Job: carry the glass code disc of a servo motor's encoder on the end of the shaft, at up to 4000 rpm. All lengths run from the shaft's last shoulder.

- Shaft end: 7.98 mm across and 6 mm long behind a 10.5 mm shoulder, with an M3 thread in its end.
- Disc: glass, 26 mm outside, 11.6 mm bore, 1 mm thick, cemented on. Its reflective face must lie at 10.35 mm, and its track, at 10.7 mm radius, is read from that side.
- The sensor above the disc begins at 12.1 mm.
- The disc may be off-centre by 0.05 mm at most.
- The angle on the shaft is free, since it is measured afterwards.

We need 20,000 a year.

Centring decides this part, so I turn it from 6061 with the bore and disc seat in one chucking. The 8 mm bore on the 7.98 mm shaft can shift by 0.01 mm, and the disc on its 11.56 mm pilot by 0.02 mm: 0.03 mm together.

An M3 cap screw pulls the hub against the shoulder. The bore is 6.3 mm deep for a 6 mm shaft end, so the hub meets the shoulder first and its height is certain. With the angle free, it needs no key or flat.

The screw head sits 2.5 mm deep in a counterbore. It stands 0.5 mm above the disc and stays well below the sensor. The body is 17 mm across, which gives the glass a flat seat 2.7 mm wide. The pilot ends flush with the disc's face at 10.35 mm.

CAD program (CadQuery, mm):

```python
"""Encoder hub."""

import cadquery as cq

CLEAR = {2: 2.2, 2.5: 2.9, 3: 3.4, 4: 4.5}
FRAME_AT, FRAME_L = 15, 105
REAR_AT = FRAME_AT + FRAME_L
PLATE_T = 5
DECK_H = 5
DECK_TOP = PLATE_T + DECK_H
COVER_PILOT_H = 2
HUB_AT = 137
HUB_SEAT_D = 8
BASE_AT = REAR_AT + DECK_TOP + COVER_PILOT_H
POST_TOP = 18
BOARD_AT = BASE_AT + POST_TOP
SENSOR_H = 0.9
SENSOR_GAP = 1.75
DISC_BORE_D = 11.6
DISC_T = 1
DISC_AT = BOARD_AT - SENSOR_H - SENSOR_GAP - DISC_T
HUB_D, HUB_BORE_L, HUB_SINK_D, HUB_SINK_L, GLUE_PLAY = 17, 6.3, 6, 2.5, 0.04
HUB_L = DISC_AT + DISC_T - HUB_AT

SHAFT_CHAMFER = 0.3

r, pilot_r, bore_r, edge = HUB_D / 2, (DISC_BORE_D - GLUE_PLAY) / 2, HUB_SEAT_D / 2, SHAFT_CHAMFER
hub = (
    cq.Workplane("XZ")
    .polyline([
        (bore_r + edge, 0), (r - edge, 0), (r, edge), (r, HUB_L - DISC_T), (pilot_r, HUB_L - DISC_T), (pilot_r, HUB_L - edge),
        (pilot_r - edge, HUB_L), (HUB_SINK_D / 2, HUB_L), (HUB_SINK_D / 2, HUB_L - HUB_SINK_L), (CLEAR[3] / 2, HUB_L - HUB_SINK_L),
        (CLEAR[3] / 2, HUB_BORE_L), (bore_r, HUB_BORE_L), (bore_r, edge),
    ])
    .close()
    .revolve(360, (0, 0, 0), (0, 1, 0))
)

result = hub
```
